The tailplane of our unmanned aircraft is removable. Design the piece in the top of the hollow fin that it sits on.

Datum: the seat plane, and the tailplane's leading edge at the middle, measured aft. The fin's inside begins at 0, is 32.8 mm wide near 50, and narrows to 28.8 mm at 105, where a post closes it. Below the seat it is open for 60 mm.

On the centreline the tailplane brings:
- a flat block 25 mm wide, from 24 to 112, which alone rests on the seat
- M6 bolts at 36 and 90, reaching 10 mm below the seat
- a 5 mm dowel at 56, reaching 9 mm
- a connector at 74, whose socket is 12 mm across and 12 mm long and belongs in your piece

Launch pushes the tailplane aft with 170 N. A gust on one half rolls it with 26 N m. The bolts are undone for transport. We need 30 a year.

The bolts are opened often and the seat is narrow, so the threads belong in metal. I use 12 mm 6061 plate: it takes the full 10 mm of bolt and the whole 12 mm socket.

Bare 6061 threads would wear as the bolts are opened for each transport, and the piece is glued in for good. So both bolts run in stainless wire thread inserts, M6 x 9 mm, set just below the seat. They go in before the piece is glued, and their tangs are broken off, because the bolts reach through them.

The roll moment works over half the block's width: 26 N m / 12.5 mm = 2.1 kN, or 1.0 kN a bolt. Over the 9 mm of an insert that is less than 10 MPa in shear.

The outline follows the fin's inside with 0.1 mm for adhesive and stops just short of the post, so the piece is 105 mm long and bonds along both flanks. A laser cuts it. The holes are then drilled in a jig, because the dowel and connector must line up together: 5.05 mm for the dowel, 12 mm for the socket, and two tapped for the inserts, 7.3 mm across their threads. The tightest web, between the socket and the rear bolt's hole, is 6.3 mm.

The model, in CadQuery:

```python
"""Fin insert. x runs aft, and the brief's datum lies at x = 2516 (tail_y). z points up from the plate's middle, so the seat is the top face, at z = 6."""

import math
import cadquery as cq


def cos(degrees):
    return math.cos(math.radians(degrees))


def tan(degrees):
    return math.tan(math.radians(degrees))


hull_wall = 2.5
frame_t = 6
nose_draft = 0.025  # draft at the seam of two formed skins
tail_y = 2516
tail_bolts = (36, 90)
tail_spar = (56, 16, 300)
tail_way = 74
tail_plug_d = 12
bolt_insert_d = 7.3  # across the thread that is tapped for an M6 wire thread insert
fin_top, fin_root, fin_lead, fin_sweep, fin_flank, fin_insert_t = 475, (70, 2196), 0.26, 38, 0.035, 12
rudder_foot = (2615, 22)
rudder_rake = 4
rudder_nose = 16


def hinge_station(z):
    """Where the rudder's hinge lies at a height."""
    return rudder_foot[0] + (z - rudder_foot[1]) * tan(rudder_rake)


def fin_half(z, y):
    """Half the fin's thickness on its flat flank."""
    return rudder_nose + fin_flank * (hinge_station(z) - y)


def fin_nose(z, wall=0.0):
    """The four poles of the cubic curve from the fin's leading edge to its flat flank."""
    lead, hinge = fin_root[1] + (z - fin_root[0]) * tan(fin_sweep) + wall / cos(fin_sweep), hinge_station(z)
    nose = fin_lead * (hinge - lead) + 16
    flank = [(y, fin_half(z, y) - wall) for y in (lead + 0.4 * nose, lead + nose)]
    return [(lead, 0), (lead + nose_draft * flank[0][1], 0.55 * flank[0][1]), *flank]


top = fin_top + 0.5
wall = hull_wall + 0.1
upper = fin_nose(top, wall)
lower = [(x, -y) for x, y in reversed(upper)]
aft = hinge_station(top - fin_insert_t) - rudder_nose - 3 - frame_t - 0.2
aft_half = fin_half(top, aft) - wall

part = (
    cq.Workplane("XY", origin=(0, 0, -fin_insert_t / 2))
    .bezier(upper)
    .lineTo(aft, aft_half)
    .lineTo(aft, -aft_half)
    .lineTo(*lower[0])
    .bezier(lower)
    .close()
    .extrude(fin_insert_t)
)
for y, d in ((tail_bolts[0], bolt_insert_d), (tail_bolts[1], bolt_insert_d), (tail_spar[0], 5.05), (tail_way, tail_plug_d)):
    part = part.cut(
        cq.Workplane("XY", origin=(tail_y + y, 0, 0)).circle(d / 2).extrude(fin_insert_t, both=True)
    )

result = part
```
